- Carries a cutter spindle below a swinging arm, and a free-turning guard disc round it.
- Datum: underside of the arm's 4 mm floor.
- Floor openings: a slot 66.5 mm wide, and four slots for M10 on 48 × 86 mm centres. All allow 8 mm of shift either way to suit the belts. Bolts come from above.
- Spindle bearings: two of 25 × 52 × 15 mm, one from 54 to 69 mm below the datum, one from 6 below to 9 above.
- Disc bearing: 65 mm bore, 18 mm wide, 36 to 54 mm below.
- Belt pull: about 1 kN, 36 mm above the datum, at 2,764 rpm. Trunks push the disc with 340 N.
- Dust, water; all three bearings are sealed.
- 300 a year.

Three bearings share one axis, so I turn the housing from S355. Both 52 mm spindle seats are cut in one chucking, which keeps them in line. With 63 mm between bearing centres, the belt's 1 kN loads the upper one with 1 × 98 / 63 = 1.6 kN.

The bore runs through at 52 mm. A 45 mm lip below holds the lower bearing, and a circlip above the upper one closes the stack. Outside, a 65 mm seat carries the disc's bearing against a 75 mm shoulder, with a circlip groove below. The wall is 6.5 mm at the seat and 5 mm at the groove.

A 122 mm flange, 12 mm thick, bolts up under the floor; its four M10 threads need no nuts. A 66 mm collar rises through the floor's slot and guides the housing as it slides to suit the belts. The outside is painted, the seats and threads masked.

CAD program (CadQuery, mm):

```python
"""Spindle housing. z runs up from the ground; the brief's datum, the underside of the arm's floor, lies at z = ARM_Z."""

import cadquery as cq

SIDES = (-1, 1)  # right, left
LEAD_IN = 0.5
ARM_Z = 170
DISC_Z = 116
SPINDLE_HOUSING = [96, (65, 113.35), (62, DISC_Z), (65, 134), (75, 158), (122, ARM_Z), (66, 185)]
SPINDLE_HOUSING_BORE = [96, (45, 101), (52, 179), (55, 181.15), (52, 185)]
HOUSING_BOLTS = [(a * 24, b * 43) for a in SIDES for b in SIDES]

# (diameter, z) of the open edges, which have a lead-in; those of grooves do not
OUTSIDE_EDGES = [(65, 96), (75, 134), (122, 158), (122, ARM_Z), (66, 185)]
BORE_EDGES = [(45, 96), (45, 101), (52, 185)]


def turned(steps):
    """A solid turned piece from its start z and its (diameter, end z) steps."""
    z = steps[0]
    points = [(0, z)]
    for d, end in steps[1:]:
        points += [(d / 2, z), (d / 2, end)]
        z = end
    points.append((0, z))
    return cq.Workplane("XZ").polyline(points).close().revolve(360, (0, 0), (0, 1))


body = turned(SPINDLE_HOUSING).cut(turned(SPINDLE_HOUSING_BORE))

body = (
    body.edges("%CIRCLE")
    .filter(lambda e: (round(2 * e.radius(), 3), round(e.Center().z, 3)) in OUTSIDE_EDGES + BORE_EDGES)
    .chamfer(LEAD_IN)
)

bolt_holes = (
    cq.Workplane("XY", origin=(0, 0, DISC_Z))
    .pushPoints(HOUSING_BOLTS)
    .circle(10 / 2)
    .extrude(185 - DISC_Z)
)

result = body.cut(bolt_holes)
```
